- Bracket at one end of a filter clamp in an oil mist collector. It bears the clamp's lever, guides its lifting rail and carries a guide track.
- Datum: the lever's axis, level, running front to back. The lever is a 10 mm rod.
- Cabinet wall: 30.3 mm outboard. Underside of the steel deck above: 84.7 mm up. Both are steel and may carry it.
- Track: its flat back stands 4 mm outboard, from 44 to 76 mm up.
- Rail: an upright tongue 2 mm thick and 26 mm high, centred 17 mm outboard. Its lower edge moves between 22 and 10 mm below the axis.
- The filter carrier's runner slides past, 0 to 3 mm inboard, its lower edge down to 14 mm above the axis. The filters' flanks pass 27 mm inboard.
- Load: half of one clamp's 460 N, so 230 N downward on the rod.
- Oil mist all round.
- Make 1,200 a year.

Everything this bracket touches lies in one plane across the lever, so a flat plate is enough: 3 mm DX51D, laser cut, welded to deck and wall, then powder coated with them.

The lever's hole is 10.4 mm. With 0.08 mm of coating on its wall it still turns freely on a 10 mm rod.

The rail's slot is 2.6 mm wide for the 2 mm tongue. It is open at the foot and ends 17 mm above the axis, 1 mm over the raised tongue. The plate's foot is 22 mm below the axis, level with the lowered tongue, so the rail is guided over its whole stroke.

Inboard of the track the plate stops 9 mm above the axis, which leaves 5 mm under the sliding runner.

The weakest place is the 10.5 mm left between the lever's hole and the slot. Taken alone, with the load 10.45 mm off its middle, it sees 230 / 31.5 + 230 × 10.45 / 55 = 51 MPa, low for mild steel.

The model, in OpenSCAD:

```openscad
// Clamp ear. It hangs from the sealing deck, bears the lever, guides the rail in a slot and carries the track.

$fn = 96;

T = 1.2;
T2 = 2;
T3 = 3;
WIDTH = 483;
IN_W = WIDTH - 2 * T;
CORNER = 6;
SEAL_DECK_Z = 716;
GASKET_SET = 7.5;
PLATE_W = 420;
RUNNER_H = 54;
FILTER_Z = SEAL_DECK_Z - GASKET_SET - T;
CAM_R = 8;
THROW = 12;
OVER_CENTRE = 4;
ROD_D = 10;
ROD_X = 210;
EAR_RIM = 9;
RAIL_H = 32;
RAIL_X = 228;
RAIL_TAB = 26;
RAIL_SLOT = 2.6;
TRACK_X = PLATE_W / 2 + 2 + T2;
LIFT = THROW * cos(OVER_CENTRE);
RAIL_Z = FILTER_Z - RUNNER_H;
ROD_Z = RAIL_Z - T2 - CAM_R - LIFT;

wall = IN_W / 2 - ROD_X;
track = TRACK_X - ROD_X;
top = SEAL_DECK_Z - ROD_Z;
foot = CAM_R + T2 - RAIL_H;
eps = 0.01;

module outline() {
    // lever end, rounded on its free side
    hull() {
        for (y = [foot + CORNER, EAR_RIM - CORNER])
            translate([CORNER - THROW, y]) circle(CORNER);
        translate([track, foot]) square([wall - track, EAR_RIM - foot]);
    }
    // hanger up to the sealing deck
    translate([track, foot]) square([wall - track, top - foot]);
}

linear_extrude(T3)
    difference() {
        outline();
        // rod hole
        circle(ROD_D / 2 + 0.2);
        // rail slot, open at the foot
        translate([RAIL_X - T2 / 2 - ROD_X - RAIL_SLOT / 2, foot - eps])
            square([RAIL_SLOT, RAIL_TAB + THROW + 1 + eps]);
    }
```
